When a robot arm travels on a pallet, its folded links are lashed to a cross member behind the turret. Please design that member.

It bolts to the flat rear faces of two upright steel straps, each 30 mm wide, with one M10 bolt in each. The bolts are level and 228 mm apart; the straps end 15 mm above them. The lashing pulls fore or aft with up to 500 N, at worst midway between the bolts.

Take the right-hand bolt as datum. The arm's lower link sweeps past with its inner face 26 mm to the right, and must still clear if someone forgets to remove the member. It should be easy to notice. 1,000 a year.

A flat bar does this job, so it is laser cut from 9.53 mm S235 plate, with no bends and no machining.

It is 279 mm long and 65 high. A pull of 500 N at mid-span gives 500 × 228 / 4 = 28,500 N mm; over a section modulus of 65 × 9.53² / 6 = 984 mm³ that is 29 MPa, far below yield.

The right end stops 23 mm past its bolt, which leaves 3 mm to the passing link. The left end runs 28 mm past. Two 11 mm holes, 19 mm below the top edge, take the M10 bolts with some play for the straps. The corners are rounded to 5 mm, and yellow paint makes the bar stand out.

CAD program (OpenSCAD, mm):

```openscad
// Shipping bar, seen from behind: x runs to the right, y up and z to the rear, from the straps' faces. The right-hand bolt is at x = 101, y = 444.

$fn = 96;

BAR_T = 9.53;
CLEAR_M10 = 11;
eps = 0.01;

STRAP_XS = [-127, 101];
BAR_BOLT_Z = 444;

// A rectangle from (u0, v0) to (u1, v1) with rounded corners.
module oblong(u0, u1, v0, v1, radius) {
    translate([u0, v0])
        offset(r = radius)
            offset(delta = -radius)
                square([u1 - u0, v1 - v0]);
}

// Round bosses or holes, along z.
module rounds(spots, d, height) {
    for (spot = spots)
        translate(spot)
            cylinder(d = d, h = height);
}

difference() {
    linear_extrude(BAR_T)
        oblong(-155, 124, 398, 463, 5);
    rounds([for (x = STRAP_XS) [x, BAR_BOLT_Z, -eps]], CLEAR_M10, BAR_T + 2 * eps);
}
```
